This board insulates one side of an incubator chamber that runs at up to 45 °C in a 20 °C room. There is one on each side, so 4,000 a year. The insulation is shut inside the cabinet's shell, dry and unloaded.

Heights are from the ground, depths from the cabinet's front face. The board lies against the flat inner face of the side wall, between the deck at 105 mm and the roof insulation at 879 mm. At the back it meets a bulkhead at 555 mm depth. A rear board will be cut to fit between the two side boards.

Towards the front, threaded plates for the door hinges stand on the wall and reach back to 31 mm depth. Heater leads run up through the air space beside the chamber; the nearest is 32 mm from the wall's inner face. Keep the heat loss through each side under 20 W.

The heat limit sets the thickness. With foam of 0.035 W/m K, a 520 x 774 mm board 25 mm thick loses 0.40 x 0.035 / 0.025 x 25 = 14 W, which is inside the 20 W allowed. It also leaves 7 mm to the nearest heater lead, so the air space round the chamber stays open.

The board is a plain rectangle sawn from rigid foam. Nothing passes through it, so it needs no holes or steps, and the same board fits left and right.

Its height fills the space from deck to roof insulation, so no open gap is left above or below it. At the back it runs right up to the bulkhead. At the front it starts 35 mm behind the cabinet's face, 4 mm clear of the hinge plates. Running it further forward would mean cutting pockets round them.

CAD program (build123d, mm):

```python
"""Side foam, drawn lying flat and centred on the origin: x runs along the cabinet's depth, y up its height, and z = 0 is the face on the side wall."""

from build123d import *

HEIGHT = 905
DECK = 105
SHEET = 1
BULKHEAD = 555
FOAM = 25
BULKHEAD_TOP = HEIGHT - SHEET - FOAM
width = BULKHEAD - 35
length = BULKHEAD_TOP - DECK
t = FOAM
corner = 0
at = (0, 0)
spots = ()
d = 0

with BuildPart() as plate:
    with BuildSketch():
        with Locations(at):
            RectangleRounded(width, length, corner) if corner else Rectangle(width, length)
        if spots:
            with Locations(*spots):
                Circle(d / 2, mode=Mode.SUBTRACT)
    extrude(amount=t)

result = plate.part
```
